A hand knob locks the height of a sliding column on a therapy cycle. The spindle between knob and column is wanted.

Measured outward from the column's surface:

- The column's wall is 2 mm thick, with locking holes of 6.8 mm. They lie along the crest of its rounded side, which has a 15 mm radius.
- A fixed boss has an M10 thread from 3 to 20 mm, then a 10.5 mm clearance bore to its end at 29 mm.
- The knob is 48 mm across, with an M10 insert 15 mm deep. It must not touch the boss when locked.
- Three turns must release the column.
- The lock must also press on the column to take out play.
- If the column's gas spring fails while someone leans on the grips, about 300 N acts along the column.
- 500 a year. Indoor use, turned by hand several times a day.

The spindle does two jobs at its tip: a pin enters the hole, and the shoulder behind it presses on the column. On the rounded side the shoulder touches just above and below the hole, which is enough to take out the play. The pin is 6 mm across, so it finds the 6.8 mm hole easily. It is 4 mm long, which passes the 2 mm wall. Three turns of M10 draw it back 4.5 mm, clear of the column.

In shear, 300 N on 28 mm² is 11 MPa, so strength does not choose the steel. I turn it from free-cutting 11SMnPb30, which suits a part that is mostly thread.

The first M10 thread runs 22 mm from the shoulder, past the end of the boss's thread. The knob starts at 38 mm, 9 mm clear of the boss when locked, and sits on a second thread that fills its 15 mm insert. Between the threads the 10 mm shank stays plain. The knob is fitted with threadlocker; without it, loosening a tight lock could unscrew the knob from the spindle and leave the column locked.

The model, in build123d:

```python
"""Lock spindle."""

import math
from build123d import *

def sin(angle):
    return math.sin(math.radians(angle))


def tan(angle):
    return math.tan(math.radians(angle))


KNOB_THREAD = 15
DOG_D = 6
DOG_L = 4
LOCK_STEM = 38


def corners(points):
    """The ends of each corner's round or chamfer: (start, middle of the arc or None, end)."""
    found = []
    for k, (u, v, *size) in enumerate(points):
        here = Vector(u, v)
        if not size:
            found.append((here, None, here))
            continue
        back, on = ((Vector(*points[(k + step) % len(points)][:2]) - here).normalized() for step in (-1, 1))
        half = back.get_angle(on) / 2
        cut = size[0] / tan(half) if size[0] > 0 else -size[0]
        middle = here + (back + on).normalized() * size[0] * (1 / sin(half) - 1) if size[0] > 0 else None
        found.append((here + back * cut, middle, here + on * cut))
    return found


def outline(points, plane=Plane.XY):
    """A sketch through the corners."""
    if sum(a[0] * b[1] - a[1] * b[0] for a, b in zip(points, points[1:] + points[:1])) < 0:
        points = points[::-1]
    ends = corners(points)
    with BuildSketch(plane) as sketch:
        with BuildLine():
            for (start, middle, end), (following, _, _) in zip(ends, ends[1:] + ends[:1]):
                if middle is not None:
                    ThreePointArc(start, middle, end)
                elif (end - start).length > 1e-6:
                    Line(start, end)
                if (following - end).length > 1e-6:
                    Line(end, following)
        make_face()
    return sketch.sketch


def section(points):
    """Half the section of a round piece, (radius, z), to revolve about z."""
    return outline(points, Plane.XZ)


def spindle_section(stem):
    """A knob's spindle, M10 at both ends: its shoulder lies at z = 0, its pin points to -z."""
    top = stem + KNOB_THREAD
    return [(0, -DOG_L), (DOG_D / 2, -DOG_L, -0.5), (DOG_D / 2, 0), (5, 0, -0.8), (5, top, -1), (0, top)]


points = spindle_section(LOCK_STEM)

with BuildPart() as piece:
    revolve(section(points), Axis.Z)

result = piece.part
```
